Waves wash over this hatch cover on a ship model, and since it sits high in a boat with little stability it should be light. It closes an oval seat of 510 × 276 mm and presses a 6 mm sponge seal, 10 mm wide with an outer oval of 468 × 234, down to 4.2 mm. From the oval's centre, two hinge feet 34 mm wide stand up through its edge at x = ±65, reaching in to y = -118, and their leaves are held by 2.9 mm screws 12 mm either side of each hinge's middle at y = -107; two latch spindles just under 14 mm across pass through at x = ±120, y = 68. Two are needed a year, one of which carries 0.3 kg of radio gear.

Plywood gives stiffness for little weight: an oval of 0.11 m², 8 mm thick, comes to about 0.6 kg. It is routed in one outline with its holes and then painted.

Two notches, 36 mm wide, run in to y = -116. That clears each hinge foot by 1 mm at the sides and 2 mm at its end, and still stays 1.7 mm outside the seal at the closest point.

The leaf screws sit right above the seal band, so their pilot holes are blind, 6.5 mm deep, and let no water through. The latch spindles get 14 mm holes. The upper edge has a 1.5 mm chamfer.

The part in CadQuery (millimetres):

```python
"""Oval lid."""

import math
import cadquery as cq

OVAL_A, HATCH_B = 255, 138
LID_T, LID_CHAMFER, LID_PILOT = 8, 1.5, 6.5
HINGE_X = (-65, 65)
HINGE_W = 34
NOTCH_Y = -116
LEAF_SCREWS = [(-12, -107), (12, -107)]
LATCHES = [(-120, 68), (120, 68)]
SPINDLE_D = 14
PILOT = 2.3  # for thread-forming screws of 2.9


def drilled(d, depth):
    """A blind hole that ends in the drill's point."""
    point = d / 2 / math.tan(math.radians(59))
    return (
        cq.Workplane("XZ")
        .polyline([(0, 0), (d / 2, 0), (d / 2, -depth), (0, -depth - point)])
        .close()
        .revolve(360, (0, 0), (0, 1))
    )


lid = (
    cq.Workplane("XY")
    .ellipse(OVAL_A, HATCH_B)
    .extrude(LID_T)
    .faces(">Z")
    .edges()
    .chamfer(LID_CHAMFER)
)

notch = cq.Workplane("XY").rect(HINGE_W + 2, 40).extrude(LID_T).edges("|Z").fillet(3.5)
pilot = drilled(PILOT, LID_PILOT)
for h in HINGE_X:
    lid = lid.cut(notch.translate((h, NOTCH_Y - 20, 0)))
    for x, y in LEAF_SCREWS:
        lid = lid.cut(pilot.translate((h + x, y, LID_T)))

spindles = cq.Workplane("XY").pushPoints(LATCHES).circle(SPINDLE_D / 2).extrude(LID_T)
result = lid.cut(spindles)
```
